- Needed: 200 a year of the pivot on which a tiny pawl swings inside a toy's foot.
- Datum: the inner face of the carrier wall.
- Wall: 0.4 mm mild steel, with a 1.5 mm hole. The outside has 1.8 mm of room.
- Pawl: 1 mm thick, with a 2.0 mm hole in an eye 3.6 mm across. It must fall by its own weight of well under a gram, swing 20°, and never come off.
- A rubber tyre turns past, 2.9 mm from the wall.
- Load: 2.5 N from the pawl, across the pivot.
- The pivot goes in from the inside, through the pawl, before the roller is fitted. It is never taken out.
- Indoors, dry, some dust.

The pawl must stay loose although its pivot is fixed for good. A shoulder rivet does both: the shoulder, not the riveter's hand, sets the gap.

The shank is 1.8 mm in diameter in the 2.0 mm eye, and 1.3 mm long for a 1 mm pawl. That leaves 0.3 mm of end play, so dust or a slight burr won't hold the pawl up. A head 3 mm across and 0.4 mm thick keeps it on. The whole stands 1.7 mm from the wall, clear of the tyre.

The tail is 1.3 mm in diameter, goes through the wall and is upset to 2.1 mm outside, where it rises only 0.35 mm. C10C is soft enough to upset without cracking.

Bending at the tail is small: 2.5 N x 0.8 mm over 0.216 mm³ gives 9 MPa. The steps are coaxial, so it is turned in one go.

The model, in CadQuery:

```python
"""Pawl stud."""

import cadquery as cq

UPSET_D, UPSET_H = 3, 0.35
CARRIER_T = 0.4
PAWL_T = 1
PAWL_GAP = 0.15
STUD_SHANK, STUD_TAIL, STUD_HEAD_H, STUD_UPSET_D = 1.8, 1.3, 0.4, 2.1

# A shoulder rivet on z = 0. Its tail is upset on the wall.
tail, wide, shank = STUD_TAIL / 2, STUD_UPSET_D / 2, PAWL_T + 2 * PAWL_GAP
points = [
    (0, -CARRIER_T - UPSET_H),
    (wide, -CARRIER_T - UPSET_H),
    (wide, -CARRIER_T),
    (tail, -CARRIER_T),
    (tail, 0),
    (STUD_SHANK / 2, 0),
    (STUD_SHANK / 2, shank),
    (UPSET_D / 2, shank),
    (UPSET_D / 2, shank + STUD_HEAD_H),
    (0, shank + STUD_HEAD_H),
]

result = cq.Workplane("XZ").polyline(points).close().revolve(360, (0, 0, 0), (0, 1, 0))
```
